A delivery robot's lidar looks out through a slot between base and cabinet. This part is the slot's floor and back wall, and closes the base's electronics against fire. Origin: on the ground under the robot's middle; x forward, z up, in mm.

- The lidar is 70 across, on the axis x 188, and scans at z 236. It must see at least 220°.
- The cabinet's floor is at z 250. Posts 13 across flats at (95, ±60) and (15, ±178) must stay out of sight.
- A plate below, top at z 183, has M4 threads at (170, ±92) and (110, ±135).
- Tabs behind the back wall take M3 screws at (44, ±197, 238).
- The base's shell slides on from the front. Its sides are at y ±206. Its front edge, at z 214, dips to z 192 over the middle 84.
- Sensors at (196, ±46, 247) look forward and 16° down, and need a free cone of 3°.
- 3,000 a year.

The posts decide how far the lidar can see. I fold the back wall round them in flat facets, through (30, 212), (55, 185) and (125, 50) on each side. From the lidar the wall begins 125° off straight ahead, so the view is 250°.

The floor lies at z 222, 14 mm under the scan. Toward its rim it slopes down to about 214 to meet the shell, and the sensors' cones pass over it. Ahead of the lidar a trough sinks to 192, level with the dip in the shell's edge. A collar stands round the lidar with 0.5 mm to spare at its foot and 0.8 mm at its top, so only its head shows.

It is one moulding in flame-retardant ABS, drawn upward. The back wall leans up to 1° for that, and its two screw holes are drilled afterwards because they lie across the draw. Four hollow cups reach down to the plate and hide the M4 screws. Flats at y ±205.6 let the shell slide past.

The part in build123d (millimetres):

```python
"""Deck."""

import functools
import math
from build123d import *

LENGTH, WIDTH = 490, 416
BOW, CORNER = 1750, 75  # radii of the four sides and the four corners
BOW_SHIFT = 18  # each half of a side has its centre this far past the middle, for draft
WALL = 3
ROOT_R, SMALL_ROOT_R = WALL / 2, 1  # inside corners of the mouldings; the smaller at thin walls and close by another piece
SWELL = 2  # the base stands this far outside the cabinet
FAR = 300  # clear of the outline, for cutters
SLOT_X, LIP_Z, DECK_Z, SLOT_TOP = 32, 214, 222, 250  # lidar slot: its end, lower lip, floor and ceiling
NECK = [(SLOT_X - 2, 212), (55, 185), (125, 50)]  # the slot's back wall, left half
DECK_HALF = 205.6
NECK_SCREW_X = 44
NECK_SCREW_Z = 238
NOTCH_Z, NOTCH_HALF, NOTCH_SLOPE = 192, 42, 0.8  # trough before the lidar
DECK_CUPS = [(x, s * y) for x, y in ((170, 92), (110, 135)) for s in (1, -1)]
COVER_T = 4
COVER_Z = 179
COVER_TOP = COVER_Z + COVER_T
LIDAR_X, LIDAR_D = 188, 70
X = Vector(1, 0, 0)
Z = Vector(0, 0, 1)
SIDES = (1, -1)
CLEAR = {3: 3.4, 4: 4.5, 5: 5.5, 6: 6.6}  # clearance holes


def tan(degrees):
    return math.tan(math.radians(degrees))


def side_y(x, inset=0):
    """Half width of the outline at x."""
    return WIDTH / 2 - BOW + math.sqrt((BOW - inset) ** 2 - (abs(x) + BOW_SHIFT) ** 2)


def end_x(y, inset=0):
    """Half length of the outline at y."""
    return LENGTH / 2 - BOW + math.sqrt((BOW - inset) ** 2 - y * y)


def corner_centre():
    x = y = 0
    for _ in range(10):
        x, y = end_x(y, CORNER), side_y(x, CORNER)
    return Vector(x, y)


def facing(at, normal, x_dir=None):
    """A place whose z axis is normal."""
    return Plane(origin=at, x_dir=x_dir, z_dir=normal).location


@functools.cache
def plan(inset=0, z=0):
    """The outline: four bowed sides and four corner arcs."""
    centre, r = corner_centre(), CORNER - inset
    a = centre + (centre - Vector(LENGTH / 2 - BOW, 0)).normalized() * r
    b = centre + (centre - Vector(-BOW_SHIFT, WIDTH / 2 - BOW)).normalized() * r
    with BuildSketch() as outline:
        with BuildLine():
            RadiusArc(a, b, -r)
            RadiusArc(b, (0, side_y(0, inset)), inset - BOW)
            mirror(about=Plane.XZ)
            RadiusArc((a.X, -a.Y), a, inset - BOW)
            mirror(about=Plane.YZ)
        make_face()
    return Pos(0, 0, z) * outline.face()


@functools.cache
def hull(*rows):
    """A solid through the outline at rows of (z, inset)."""
    return Solid.make_loft([plan(inset, z).outer_wire() for z, inset in rows], ruled=True)


def block(x0=-FAR, x1=FAR, y0=-FAR, y1=FAR, z0=-1100, z1=1100):
    (x0, x1), (y0, y1) = sorted((x0, x1)), sorted((y0, y1))
    return Solid.make_box(x1 - x0, y1 - y0, z1 - z0, Plane((x0, y0, z0)))


def peg(at, way, d, length, draft=0):
    """A round pin from at along way; with draft it widens as it goes."""
    plane = Plane(at, z_dir=way)
    if draft:
        return Solid.make_cone(d / 2, d / 2 + length * tan(draft), length, plane)
    return Solid.make_cylinder(d / 2, length, plane)


def inside_corners(piece):
    """The edges at which two faces of the piece meet in a hollow of 20 degrees or more."""
    sides, corners = {}, ShapeList()
    for face in piece.faces():
        for rim in face.edges():
            sides.setdefault(rim, []).append(face.normal_at(rim @ 0.5))
    for rim, normals in sides.items():
        a, b = normals[0], normals[-1]
        if a.get_angle(b) > 20 and piece.is_inside(rim @ 0.5 + (a - b) / 20):
            corners.append(rim)
    return corners


def trough(grow=0):
    """The deck's trough round the lidar; grown, its underside."""
    rise = DECK_Z + 1 - NOTCH_Z
    back = LIDAR_X - LIDAR_D / 2 - 8 - grow
    with BuildPart() as room:
        for z, half, x in ((NOTCH_Z - grow, NOTCH_HALF + grow / 2, back), (DECK_Z + 1, NOTCH_HALF + rise * NOTCH_SLOPE + 1.3 * grow, back - 3)):
            with BuildSketch(Plane.XY.offset(z)):
                with Locations((x + 75, 0)):
                    RectangleRounded(150, 2 * half, 12 + grow)
        loft(ruled=True)
    return room.part


def behind_neck(foot, head):
    """All that lies behind the slot's back wall, shifted along x by foot at the deck and head at the ceiling."""
    half = [(0, NECK[0][1]), *NECK]
    line = half + [(x, -y) for x, y in half[::-1]]
    lean = (head - foot) / (SLOT_TOP - DECK_Z)
    wires = [Wire.make_polygon([(x + foot + lean * (z - DECK_Z), y, z) for x, y in line]) for z in (COVER_Z, SLOT_TOP + 30)]
    return Solid.make_loft(wires, ruled=True)


def neck_places(z):
    """On the face of the slot's back wall, near each end; x points out of it."""
    (x0, y0), (x1, y1) = NECK[:2]
    y, turn = y0 + (NECK_SCREW_X - x0) * (y1 - y0) / (x1 - x0), math.degrees(math.atan2(x1 - x0, y0 - y1))
    return [Pos(NECK_SCREW_X - 0.2, side * y, z) * Rot(0, 0, side * turn) for side in SIDES]


NECK_SCREWS = [place * facing((0, 0, 0), X) for place in neck_places(NECK_SCREW_Z)]
drilled = True

with BuildPart() as deck:
    add(hull((LIP_Z + 0.4, -SWELL), (LIP_Z + 1.6, -SWELL + 0.1), (DECK_Z, 6)))
    add(behind_neck(0, -0.5) & hull((DECK_Z - 6, 1.6), (SLOT_TOP - 0.5, 2.2)))
    add(hull((LIP_Z, 1.5), (DECK_Z - WALL, 7.5)), mode=Mode.SUBTRACT)
    add(behind_neck(-3.6, -3.1), mode=Mode.SUBTRACT)
    add(block(x1=SLOT_X + 0.5), mode=Mode.SUBTRACT)
    for side in SIDES:  # flats that let the base shell slide on
        split(bisect_by=Plane((0, side * DECK_HALF, LIP_Z), z_dir=(0, side, tan(0.6))), keep=Keep.BOTTOM)
    add(trough(WALL) & hull((COVER_TOP, 1.4), (LIP_Z + 2, 1.4), (DECK_Z - 1, 7)))
    add(trough(), mode=Mode.SUBTRACT)
    add(peg((LIDAR_X, 0, NOTCH_Z - 1), Z, LIDAR_D + 7, DECK_Z - NOTCH_Z, -1))  # a collar, out of which only the lidar's head shows
    add(peg((LIDAR_X, 0, COVER_TOP), Z, LIDAR_D + 0.8, DECK_Z - COVER_TOP, 0.6), mode=Mode.SUBTRACT)
    for x, y in DECK_CUPS:  # screw cups that stand on the cover plate
        add(peg((x, y, COVER_TOP), (0, 0, 1), 15, DECK_Z - COVER_TOP - 1, 1))
        add(peg((x, y, COVER_TOP + WALL), (0, 0, 1), 10.5, DECK_Z - COVER_TOP, 1), mode=Mode.SUBTRACT)
        add(peg((x, y, COVER_TOP), (0, 0, 1), CLEAR[4], WALL), mode=Mode.SUBTRACT)
    fillet(inside_corners(deck.part).filter_by_position(Axis.Z, NOTCH_Z - 1, DECK_Z + 1), ROOT_R)
    fillet(inside_corners(deck.part).group_by(Axis.Z)[0], SMALL_ROOT_R)  # round the screws' heads
    if drilled:
        with Locations(*NECK_SCREWS):
            Cylinder(CLEAR[3] / 2, 2 * WALL, mode=Mode.SUBTRACT)

result = deck.part
```
